Five million cells a year need a barrier over the upper end of the wound roll. A positive tab folds down above it, and the roll's edges below include the negative electrode, so the two must stay apart.

Radii are from the roll's axis. The roll is 17.0 mm across in a 17.5 bore. After fitting, a groove is rolled into the can 0.27 above the roll, with a throat of 13.6, and holds everything down. The tab leaves the roll at radius 4.27. With its tape it is 4 wide, 0.16 thick and curved to that radius, and it stands upright while your piece is lowered over it. A loose tube, 3.1 outside and 2.7 inside, stands in the core and must be kept in while gas passes up it. Electrolyte is poured in from above, and gas from the windings must get out.

PET film 0.2 mm thick fits under the groove with 0.07 to spare and withstands the electrolyte. The disc is die-cut at 17.2, which drops freely into the 17.5 bore and is far too wide for the 13.6 throat.

The central hole is 2.6. It leaves nearly the whole 2.7 bore of the tube open, yet the 3.1 tube cannot rise through it.

The tab passes a slot 5.5 x 1.6 at radius 4, which leaves about 0.45 on both faces of the curved, taped tab. I repeat that slot twice more at 120°. The two spare slots give 16 mm² for electrolyte going in and gas coming out, and any of the three can take the tab, so the disc has three right positions. The slots stay 1.9 from the central hole, enough for a clean cut in film.

The model, in build123d:

```python
"""Top insulator. One slot takes the positive tab; the others pass electrolyte and gas."""

from build123d import *

PET = 0.2
INSULATOR_D = 17.2
PIN_VENT_D = 2.6
TAB_SLOT = (5.5, 1.6)
TAB_SLOT_R = 4
INSULATOR_SLOTS = PolarLocations(TAB_SLOT_R, 3).locations


def disc(diameter, thickness, bore=0):
    with BuildPart() as flat:
        with BuildSketch():
            Circle(diameter / 2)
            if bore:
                Circle(bore / 2, mode=Mode.SUBTRACT)
        extrude(amount=thickness)
    return flat.part


sheet = disc(INSULATOR_D, PET, PIN_VENT_D)
places = INSULATOR_SLOTS
size = TAB_SLOT

with BuildPart() as pierced:
    add(sheet)
    with BuildSketch(), Locations(places):
        SlotOverall(*size, rotation=90)
    extrude(amount=sheet.bounding_box().max.Z, mode=Mode.SUBTRACT)

result = pierced.part
```
